- One sleeve, two uses in a robot's forearm; five per robot, 500 a year.
- Use A (four): it closes the end of a long drive tube, 30 mm inside and 34 outside, and is welded to it. A splined shaft end plugs into it.
- Use B (one): it joins two splined shaft ends that face each other, with 49 mm between their shoulders.
- All shaft ends are alike: 24 mm long from the shoulder, first a plain neck of 14 mm, then 10 mm of involute spline, module 1, 17 teeth, 19 mm over the tips.
- It must slide on by hand, and float endwise.
- It passes through a bore of 42 mm.
- Torque 28 N m at peak, reversing; up to 4,750 rpm; greased.

Use B sets the length. 49 mm between the shoulders, less 0.5 mm of float at each end, gives 48, and each shaft then has half the sleeve. For use A the same sleeve gets a step: 24 mm at 34 mm diameter, flush with the tube, and 24 mm at 29.96 to enter it.

The spline runs right through, so one pull of a broach cuts it, and the sleeve works from either end. Each flank needs 0.03 mm of play for sliding by hand. The broach's flanks are therefore involutes that stand 0.03 mm off the shaft's tooth all the way, drawn in three arcs each. Straight flanks between a few corners would be simpler, but the tooth bulges between them, so that at 9.3 mm radius about 0.003 mm would be left, and the sleeve might bind.

28 N m at 8.5 mm radius is 3.3 kN. Over 17 teeth of about 1.5 x 10 mm contact, that is 13 N/mm². It would still be modest if half of them carried.

16MnCr5 has little carbon and welds well. With such low pressure and grease, it is left unhardened. The thinnest wall, over the tooth gaps in the spigot, is 5.3 mm.

The model, in CadQuery:

```python
"""Spline sleeve. It slides on greased splines, between the shoulders of two shafts."""

import math
import cadquery as cq


class Gear:
    def __init__(self, module, teeth):
        self.module = module
        self.teeth = teeth

    @property
    def pitch(self):
        return self.module * self.teeth

    @property
    def tip(self):
        return self.module * (self.teeth + 2)


def circle(d, angles):
    """Spots on a circle."""
    return [(d / 2 * math.cos(math.radians(a)), d / 2 * math.sin(math.radians(a))) for a in angles]


def spread(count, first=0.0):
    return [first + 360 / count * k for k in range(count)]


LEAD = 0.5
SLIP = 0.04
BACKLASH = 0.12
SPLINE = Gear(1, 17)
SPLINE_BORE = 16
SPLINE_PLAY = 0.03
COUPLING = 34
COUPLING_LONG = 48
DRIVE_TUBE_BORE = 30


def tooth_half(gear, radius):
    """Half the angle that a hobbed 20 degree involute tooth fills at this radius."""
    m, r, press = gear.module, gear.pitch / 2, math.radians(20)
    root, base, half = r - 1.25 * m, r * math.cos(press), (math.pi * m / 2 - BACKLASH) / gear.pitch
    corner = math.pi * m / 4 - BACKLASH / 2 + 1.25 * m * math.tan(press)
    roll = math.acos(min(base / radius, 1))
    involute = half + math.tan(press) - press - math.tan(roll) + roll
    run = math.sqrt(max(radius**2 - root**2, 0))
    trochoid = (corner + run) / r - math.atan2(run, root)
    return min(involute, trochoid) if radius >= math.hypot(root, 1.25 * m / math.tan(press)) else trochoid


def spline_broach():
    """The broach that cuts a sleeve for the spline. Its flanks are involutes, in three arcs each, that stand off the shaft's teeth by the play."""
    base = SPLINE.pitch / 2 * math.cos(math.radians(20))
    roll = math.sqrt((SPLINE.tip / 2 + 0.2) ** 2 - base**2)
    radii = [math.hypot(base, roll * k / 6) for k in range(7)]  # from just inside the bore
    flank = [(2 * r, math.degrees(tooth_half(SPLINE, r) + SPLINE_PLAY / base)) for r in radii]
    sides = [[circle(d, [middle + side * half])[0] for d, half in flank[::-side]] for middle in spread(SPLINE.teeth) for side in (-1, 1)]

    outline = cq.Workplane("XY", origin=(0, 0, -1)).moveTo(*sides[-1][-1])
    for spots in sides:
        outline = outline.lineTo(*spots[0])
        for k in (0, 2, 4):
            outline = outline.threePointArc(spots[k + 1], spots[k + 2])
    return outline.close().extrude(COUPLING_LONG + 2)


sleeve = (
    cq.Workplane("XY")
    .circle(COUPLING / 2)
    .extrude(COUPLING_LONG / 2)
    .faces(">Z")
    .edges()
    .chamfer(LEAD)
    .faces(">Z")
    .workplane()
    .circle((DRIVE_TUBE_BORE - SLIP) / 2)
    .extrude(COUPLING_LONG / 2)
    .faces(">Z")
    .workplane()
    .hole(SPLINE_BORE)
    .faces("<Z or >Z")
    .edges()
    .chamfer(LEAD)
)

result = sleeve.cut(spline_broach())
```
